A robot's lamp tower stands on a pedestal, a hat bent from 4 mm mild steel with two splayed legs. Pushed sideways, the hat would rock by bending its legs. It needs bracing inside, at two places. The datum is the middle of the top's underside.

- The legs' inner faces meet the top's plane 78.5 mm to each side and splay outward by 17.7 degrees.
- The bends have an inside radius of 4 mm.
- The feet are 264 mm below the datum.
- Battery leads cross the inside from 137 mm down; keep above 135 mm.
- The worst load is 300 N sideways, 1.09 m above the datum: 327 N m, shared by both braces.
- The pedestal is coated after the braces are in.

600 a year are needed.

A plate that fills the corner between top and legs stops the rocking best, because the legs can then bend only below it. This one reaches 131 mm down, as far as the leads allow, and so leaves 133 of the legs' 264 mm free.

It is 4 mm S235, the pedestal's own sheet, so both are cut from one stock and weld alike. The laser gives the whole form; there is no bend.

The sides follow the legs' splay, about 240 mm apart at the lower edge and 162 mm near the top. The upper corners are cut off by 8 mm, clear of the 4 mm bend radius, so the plate seats on the flat faces without grinding. A 70 mm hole lies in the middle.

CAD program (CadQuery, mm):

```python
"""Gusset.

x runs from leg to leg and y up from the level of the feet; the brief's datum is at x = 0, y = 264.
"""

from math import atan2, cos, degrees, radians, tan
import cadquery as cq


def cosd(angle):
    return cos(radians(angle))


def tand(angle):
    return tan(radians(angle))


WALL = 3  # mean wall of the formed covers
PLATFORM_Z = 633
LAMP_PLATE_T = 10
FOOT_Z = PLATFORM_Z - WALL
PEDESTAL_T = 4
DECK_Z, DECK_T = 347, 5
DECK_TOP = DECK_Z + DECK_T
PEDESTAL_HALF = (80, 164)
PEDESTAL_TOP = FOOT_Z - LAMP_PLATE_T
GUSSET_Z = 485
GUSSET_HOLE = 70
PEDESTAL_H = PEDESTAL_TOP - DECK_TOP
LEG_LEAN = degrees(atan2(PEDESTAL_HALF[1] - PEDESTAL_HALF[0], PEDESTAL_H - PEDESTAL_T))


def make_gusset():
    low, top, clip = GUSSET_Z - DECK_TOP, PEDESTAL_H - PEDESTAL_T, 2 * PEDESTAL_T

    def leg(z):
        return PEDESTAL_HALF[1] - (z - PEDESTAL_T / 2) * tand(LEG_LEAN) - PEDESTAL_T / 2 / cosd(LEG_LEAN)

    half = [(leg(low), low), (leg(top - clip), top - clip), (leg(top) - clip, top)]
    return (
        cq.Workplane("XY")
        .polyline(half + [(-y, z) for y, z in half[::-1]])
        .close()
        .moveTo(0, (low + top) / 2)
        .circle(GUSSET_HOLE / 2)
        .extrude(PEDESTAL_T)
    )


result = make_gusset()
```
